- Lower half of a toy robot's control box. It also steadies the axle motor and stops the robot falling backwards. Datum: centre of the joint with the lid; y runs back, z up; the floor is at z −98.
- Lid: 94 × 80 mm, 14 mm corners; its screws (2.9 mm) come down at (±29, ±44.6), to z −7.8. Round each, its underside has a recess 5 mm across and 1.2 mm deep.
- The box hangs on two 6.35 mm rods along x, at y ±53, z 0.
- Board: 66 × 62 × 1.6 mm, from y −25 to 37, underside at z −23, holes at (±29, −20) and (±29, 18). Sockets on top, facing back, 6.1 mm high, from x −27 to 23.
- Motor: 31 mm wide, free on the axle at y 0, z −53. Two 4 mm pegs stand 5 mm out of each side, at y −5, z −48 and −58. Its tail runs back to y 76, and its half-height falls from 22 mm at y 26 to 14 mm. Torque 0.17 N·m either way.
- Robot: 1.65 kg, centre of mass 500 mm above the floor. Once its front wheels lift, it must be caught within 3°.
- 20,000 a year.

The motor floats on its axle, so something must stop its tail swinging. Two fins run back under the box, one either side of the tail, with a shelf between them from y 64 to 76. The tail lies on the shelf and under the notched rear wall, with 0.25 mm of play. Whichever way the motor pushes, the force is small: 0.17/0.064 ≈ 2.7 N on the shelf, or 0.17/0.038 ≈ 4.5 N on the wall.

The same fins carry on down to a heel, 4 mm over the floor and reaching to y 89. It lands after 4/89 rad ≈ 2.6°, inside the 3° allowed. The fins are 1.5 mm thick there and thicken to nearly 3 mm at the box, which is both draft and strength.

I mould it all in ABS. The box's walls are 1.8 mm; the skirt's grow with their draft from 1.3 mm at the lower edge to 2.4 mm at the floor. Four posts hold the board, and a 56 × 8.4 mm window in the rear wall opens to its sockets. A skirt hides the motor, cut back over the axle. Half-forks at the ears close round the rods with the lid's.

The model, in CadQuery:

```python
"""Tub. The axle motor floats on its rod between two fins. Its tail lies on a shelf and under the rear wall, which take its torque with 3 to 5 N."""

import math
import cadquery as cq

PITCH = 37.5  # the building kit's shortest distance between joints; each next one is the diagonal of the last
N86 = PITCH * math.sqrt(2) ** 3
ROD_D = 6.35
LEAST_DRAFT = 0.6
WHEEL_D = 90
NOSE_R = 20
TAIL_L = 76
CASE_OUTLINE = ((0, NOSE_R), (3, NOSE_R), (7, 22), (26, 22), (TAIL_L, 14))
BOX_W, BOX_L, BOX_R, BOX_WALL = 94, 80, 14, 1.8
TUB_H = 30
SKIRT_H = 62
SADDLE_X = 32.1
SADDLE_W = 4
SADDLE_END = 4
BOX_SCREW_AT = (29, 44.6)
FIN_X, FIN_T, SHELF_Y, SHELF_L, MOTOR_PLAY = 17.3, 1.5, 64, 12, 0.25  # the fork that takes the axle motor's torque
HEEL_Y, HEEL_L, HEEL_CLEAR = 92, 12, 4  # the fins end as a heel over the floor: the figure falls forward again from 12 degrees
BOARD_T = 1.6
BOARD_Z = -23
BOARD_SCREWS = ((-29, -20), (29, -20), (-29, 18), (29, 18))
PORT_H = 6.1
PORT_WINDOW = (56, 8.4)
HALF = N86 / 2
AXLE_Z = WHEEL_D / 2
BASE_Z = AXLE_Z + HALF


def tan(a):
    return math.tan(math.radians(a))


def post(diameter, z0, z1, draft=1):
    """A round boss or well with draft: it has that diameter at z0 and widens toward z1."""
    wide = diameter / 2 + abs(z1 - z0) * tan(draft)
    return cq.Solid.makeCone(diameter / 2, wide, abs(z1 - z0), cq.Vector(0, 0, z0), cq.Vector(0, 0, z1 - z0))


def rib(length, thickness, z0, z1):
    """A wall along x with draft: it has that thickness at z0 and thickens toward z1."""
    root = thickness / 2 + abs(z1 - z0) * tan(LEAST_DRAFT)
    profile = [(-thickness / 2, z0), (thickness / 2, z0), (root, z1), (-root, z1)]
    return cq.Workplane("YZ").polyline(profile).close().extrude(length / 2, both=True)


def box_outline(inset):
    """The box's rounded outline, moved inward."""
    return cq.Sketch().rect(BOX_W - 2 * inset, BOX_L - 2 * inset).vertices().fillet(BOX_R - inset).reset()


def box_body(inset, height):
    """The box's outline from the joint at z = 0, up or down, with its draft."""
    return cq.Workplane("XY").placeSketch(box_outline(inset)).extrude(height, taper=1.5)


def corners(x, y):
    return [(a * x, b * y) for a in (-1, 1) for b in (-1, 1)]


def rung_beds():
    """Four forks, open outward."""
    y = HALF + SADDLE_END / 2
    width = ROD_D + 0.04
    pair = (
        cq.Workplane("YZ")
        .pushPoints([(y, 0), (-y, 0)])
        .slot2D(SADDLE_END + width, width)
        .extrude((SADDLE_W + 1) / 2, both=True)
    )
    return pair.translate((SADDLE_X, 0, 0)).union(pair.translate((-SADDLE_X, 0, 0)))


def web(profile, thickness, thin, thick):
    """A wall across x with that outline in y and z. It has that thickness at the height thin, and draft toward the height thick."""
    wall = cq.Workplane("YZ").polyline(profile).close().extrude(2 * thickness, both=True)
    return wall.intersect(rib(3 * BOX_L, thickness, thin, thick).rotate((0, 0, 0), (0, 0, 1), 90))


def port_window(depth):
    """The opening for the sockets in the rear wall, from just inside it."""
    return cq.Workplane("XY", origin=(-1.5, BOX_L / 2 - 4, BOARD_Z + BOARD_T + PORT_H / 2 + 0.3)).box(
        PORT_WINDOW[0], depth, PORT_WINDOW[1], centered=(True, False, True)
    )


def saddles(way, boss):
    """Half of the four ears by which the shut box hangs between its two rods, each beside a screw boss."""
    ears = (
        cq.Workplane("XY")
        .pushPoints(corners(SADDLE_X, (BOX_L / 2 - 1 + HALF + SADDLE_END) / 2))
        .rect(SADDLE_W, HALF + SADDLE_END - BOX_L / 2 + 1)
        .extrude(way * 5.2, taper=1.5)
    )
    bosses = (
        cq.Sketch()
        .push(corners(*BOX_SCREW_AT))
        .circle(3.6)
        .reset()
        .push(corners(BOX_SCREW_AT[0], BOX_L / 2 + 1))
        .rect(3, 4.4)
        .reset()
        .clean()
    )
    for face in bosses.faces().vals():
        root = face.outerWire()
        end = root.offset2D(-boss * tan(1.5), "intersection")[0].moved(cq.Location(cq.Vector(0, 0, way * boss)))
        ears = ears.union(cq.Workplane(obj=cq.Solid.makeLoft([root, end])))
    return ears.cut(rung_beds())


def motor_side(y):
    """From the axle's level to the top or the underside of its motor's tail, with the play."""
    (y0, h0), (y1, h1) = CASE_OUTLINE[-2:]
    return h0 + (h1 - h0) * (y - y0) / (y1 - y0) + MOTOR_PLAY


def fin_top():
    """A fin's upper edge behind the box, in y and z: down to the shelf, along it, and on to the heel."""
    shelf, heel = -HALF - motor_side(SHELF_Y), HEEL_CLEAR - BASE_Z
    return [(BOX_L / 2 - 1, -TUB_H), (SHELF_Y, shelf), (SHELF_Y + SHELF_L, shelf - SHELF_L * tan(1)), (HEEL_Y, heel + 6)]


heel, over_pegs, front = HEEL_CLEAR - BASE_Z, 9 - HALF, 1.8 - BOX_L / 2
shelf = fin_top()[1:3]
fin = [*fin_top(), (HEEL_Y - 0.5, heel + 2), (HEEL_Y - 2.5, heel), (HEEL_Y - HEEL_L, heel), (9, -SKIRT_H), (6, over_pegs), (front + 0.4, over_pegs), (front, 1 - TUB_H), (BOX_L / 2 - 1, 1 - TUB_H)]

part = box_body(0, -SKIRT_H).cut(box_body(BOX_WALL, BOX_WALL - TUB_H))
part = part.cut(
    cq.Workplane("XY", origin=(0, 0, -SKIRT_H))
    .placeSketch(box_outline(2.9))
    .extrude(SKIRT_H - TUB_H, taper=LEAST_DRAFT)
)
part = part.cut(  # the skirt is cut back over the axle and behind it
    cq.Workplane("YZ")
    .polyline([(-13, -SKIRT_H - 1), (-9, over_pegs), (BOX_L / 2, -TUB_H - 6), (BOX_L / 2, -SKIRT_H - 1)])
    .close()
    .extrude(BOX_W, both=True)
)
part = part.cut(
    cq.Workplane("XY", origin=(0, BOX_L / 2 - 2, motor_side(BOX_L / 2 - 3) - HALF))
    .rect(2 * FIN_X, 6)
    .extrude(-SKIRT_H)
)
for x in (FIN_X, -FIN_X):
    part = part.union(web(fin, FIN_T, heel, 1 - TUB_H).translate((x, 0, 0)))
part = part.union(
    cq.Workplane("YZ")
    .polyline([*shelf, *[(y, z - BOX_WALL) for y, z in shelf[::-1]]])
    .close()
    .extrude(FIN_X, both=True)
)
part = part.union(saddles(-1, 9))

box_screws = cq.Workplane("XY").pushPoints(corners(*BOX_SCREW_AT))
part = part.union(box_screws.circle(2.4).extrude(1, both=True))
part = part.cut(
    cq.Workplane("XY").pushPoints(corners(*BOX_SCREW_AT)).circle(1.15).extrude(10, both=True)
)

for x, y in BOARD_SCREWS:
    part = part.union(cq.Workplane(obj=post(5.2, BOARD_Z, 1 - TUB_H)).translate((x, y, 0)))
part = part.cut(
    cq.Workplane("XY", origin=(0, 0, BOARD_Z)).pushPoints(BOARD_SCREWS).circle(0.87).extrude(-5.8)
)
part = part.cut(port_window(5))

result = part
```
